A plug-in module meets its server through sockets that must find headers up to 0.25 mm off. This holder carries the left one.

Datum: socket's axis x = 0, steel floor z = 0, sleeve's end y = 0, with +y into the module; mm.
- Socket: body 6.6 x 4.6 x 13, axis at z = 7, face at y = -6. Its rim is 11 wide, 8.8 high and 1.2 thick, from y = 1.85 and z = 1.5, with a gap of 5.6 between its lower legs. It goes in from above, without a tool.
- Floor: a hook with its underside at z = 2.8, over x = ±3.75, y = -6.5 to -2.7; a peg 2.5 across and 0.45 high at y = -2.5; a 2 mm screw from below at y = 4.8, its tip at z = 4.3.
- Side wall at x = -8; fan at y = 11.5.
- Mating: 36 N along y.
- Plastics V-0; 100,000 a year.

The socket must move a little across the pins but not along them or out of square. Its rim stands in a groove between the front wall and two ribs, with 0.1 of play at the floor and slightly more above, where the draft opens it. The ribs, 1.2 thick, take the 36 N.

Sideways the socket has 0.4 free each way, up and down 0.3. Two sprung arms, 1 thick, centre the socket. Their barbs stand 0.3 above it and keep it down. Snapping it in bends each arm by 0.5 over about 8.4, a strain near 1%, which PC-ABS V0 bears.

A toe, 2.5 thick, slides under the hook. A groove of 2.6 beneath it fits over the peg, so one screw is enough. The screw's boss is 4.6 across and passes between the rim's legs.

All faces draw upwards or downwards, so a two-plate mould without slides makes it.

CAD program (CadQuery, mm):

```python
"""Left holder."""

import cadquery as cq
from math import radians, tan

T, BEND_R = 0.8, 0.8
RELIEF = BEND_R + T + 0.5  # from a flange's outer face to the edge beside it
HOLDER_SCREW = (2, 5, 3.5)
HOLDER_SCREW_Y = 4.8
PILOT = 0.8
PEG_Y, PEG_D, PEG_H = -2.5, 2.5, 0.45  # a half-shear under each hook keeps the holder from turning
FLOOR_FRONT = -4.4
HOOK_Y = FLOOR_FRONT - RELIEF
DRAFT = 0.6
SOCKET_Z = 7.8
SOCKET_W = 6.6
SOCKET_H = 4.6
FLOAT_X, FLOAT_Z, RIM_PLAY = 0.4, 0.3, 0.1  # the socket floats each way; its rim slides in two close grooves and keeps it square
RIM_T = 1.2
HOLDER_Y, HOLDER_END, HOLDER_H, HOLDER_WALL, HOLDER_FLOOR, TOE_T, TOE_LOW = 0.5, 9, 10.8, 1.3, 1.2, 2.5, 1.7
HOLDER_OUT, HOLDER_IN, TOE_IN, STEP_IN, STEP_H, CHANNEL = 7.2, 7.8, 8.8, 9.8, 6.7, 9
RIM_Y = HOLDER_Y + HOLDER_WALL + RIM_PLAY / 2
BACK_Y, BACK_T, BACK_H = RIM_Y + RIM_T + RIM_PLAY / 2, 1.2, 9.8  # two ribs behind the rim take the mating force
ARM_Y, ARM_W, ARM_T, ARM_BARB = BACK_Y + BACK_T + 1, 2, 1, 0.5  # two arms centre the socket and keep it down
HOLDER_BOSS = 4.6
FIT = 0.2


def lean(height, angle=DRAFT):
    return height * tan(radians(angle))


def box(x, y, z):
    """A block between two values on each axis."""
    size = [abs(b - a) for a, b in (x, y, z)]
    return cq.Workplane().box(*size, centered=False).translate((min(x), min(y), min(z)))


def flared(centre, width, depth, z):
    """A block HOLDER_H high that stands on z and widens upwards by the draft."""
    grow = 2 * lean(HOLDER_H)
    return (
        cq.Workplane("XY", origin=(*centre, z))
        .rect(width, depth)
        .workplane(offset=HOLDER_H)
        .rect(width + grow, depth + grow)
        .loft(ruled=True)
    )


ARM_X, ARM_Z = SOCKET_W / 2, SOCKET_Z - T + SOCKET_H / 2 + FLOAT_Z
PEG_GROOVE = box((-PEG_D / 2 - 0.05, PEG_D / 2 + 0.05), (HOOK_Y, PEG_Y + PEG_D / 2 + FIT), (-1, PEG_H + 0.15))
HOLDER_WINDOWS = [box(x, (HOLDER_Y - 1.5, HOLDER_Y + HOLDER_WALL + 0.3), (-1, TOE_T + 0.5)) for x in ((-7.7, -5.2), (4.6, 6))]


def arm_room():
    return (
        cq.Workplane("XY", origin=(0, ARM_Y + ARM_W / 2, 0))
        .rect(2 * HOLDER_OUT, ARM_W)
        .extrude(2 * HOLDER_H, taper=DRAFT)
    )


def holder_pilot():
    """The hole for a thread-forming screw that comes up through z = 0."""
    d, depth = HOLDER_SCREW[:2]
    r, mouth = PILOT * d / 2, d / 2 + 0.1
    return (
        cq.Workplane("XZ", origin=(0, HOLDER_SCREW_Y, 0))
        .polyline([(0, 0), (mouth, 0), (r, mouth - r), (r - lean(depth), depth), (0, depth)])
        .close()
        .revolve(360, (0, 0, 0), (0, 1, 0))
    )


def make_holder_right():
    """Stands on z = 0, with the socket over x = 0."""
    sill, depth, root = SOCKET_Z - T - SOCKET_H / 2 - FLOAT_Z, HOLDER_END - HOLDER_Y, HOLDER_Y + HOLDER_WALL
    middle = ((HOLDER_OUT - HOLDER_IN) / 2, HOLDER_Y + depth / 2)
    foot, tip = ARM_X + lean(ARM_Z), HOLDER_H + 0.6
    arm = (
        cq.Workplane("XZ")
        .polyline([(foot, 0), (foot + ARM_T + 0.1, 0), (ARM_X + ARM_T, tip), (ARM_X + 0.1, tip),
                   (ARM_X - ARM_BARB, ARM_Z + 0.4), (ARM_X - ARM_BARB, ARM_Z), (ARM_X, ARM_Z)])
        .close()
        .extrude(-HOLDER_END)
        .intersect(arm_room())
    )

    holder = (
        cq.Workplane("XY", origin=(*middle, 0))
        .rect(HOLDER_OUT + HOLDER_IN, depth)
        .extrude(HOLDER_H, taper=DRAFT)
        .faces(">Z")
        .edges("|Y")
        .chamfer(0.5)
    )
    step = (
        cq.Workplane("XY", origin=(-(STEP_IN + HOLDER_IN - 1) / 2, middle[1], 0))
        .rect(STEP_IN - HOLDER_IN + 1, depth)
        .extrude(STEP_H, taper=DRAFT)
    )
    holder = (
        holder.union(step)
        .cut(flared(middle, HOLDER_OUT + HOLDER_IN - 2 * HOLDER_WALL, depth - 2 * HOLDER_WALL, HOLDER_FLOOR))
        .cut(flared((0, 0), CHANNEL, 3 * HOLDER_END, sill))
    )

    # ribs behind the rim
    gap = SOCKET_W / 2 + FLOAT_X
    for a, b in ((-HOLDER_IN + HOLDER_WALL / 2, -gap), (gap, HOLDER_OUT - HOLDER_WALL / 2)):
        rib = (
            cq.Workplane("XY", origin=((a + b) / 2, BACK_Y + BACK_T / 2, HOLDER_FLOOR))
            .rect(b - a, BACK_T)
            .extrude(BACK_H - HOLDER_FLOOR, taper=DRAFT)
        )
        holder = holder.union(rib)

    toe = (
        cq.Workplane("XZ", origin=(0, HOLDER_Y + 0.5, 0))
        .polyline([(-TOE_IN, 0), (HOLDER_OUT, 0), (HOLDER_OUT, 1), (HOLDER_OUT - 1.8, TOE_T),
                   (-CHANNEL / 2, TOE_T), (-CHANNEL / 2, TOE_LOW), (-TOE_IN, TOE_LOW)])
        .close()
        .extrude(HOLDER_Y + 0.5 - (HOOK_Y + T + BEND_R))
    )
    holder = (
        holder.union(toe)
        .cut(flared((0, root + depth / 2), 2 * foot, depth, 0))
        .union(arm)
        .union(arm.mirror("YZ"))
    )
    for tool in (*HOLDER_WINDOWS, PEG_GROOVE):
        holder = holder.cut(tool)

    # the screw's boss
    r = HOLDER_BOSS / 2
    boss = (
        cq.Workplane("XY")
        .moveTo(-r, root - 0.5)
        .lineTo(r, root - 0.5)
        .lineTo(r, HOLDER_SCREW_Y)
        .threePointArc((0, HOLDER_SCREW_Y + r), (-r, HOLDER_SCREW_Y))
        .close()
        .extrude(sill, taper=DRAFT)
    )
    return holder.union(boss).cut(holder_pilot())


result = make_holder_right().mirror("YZ")
```
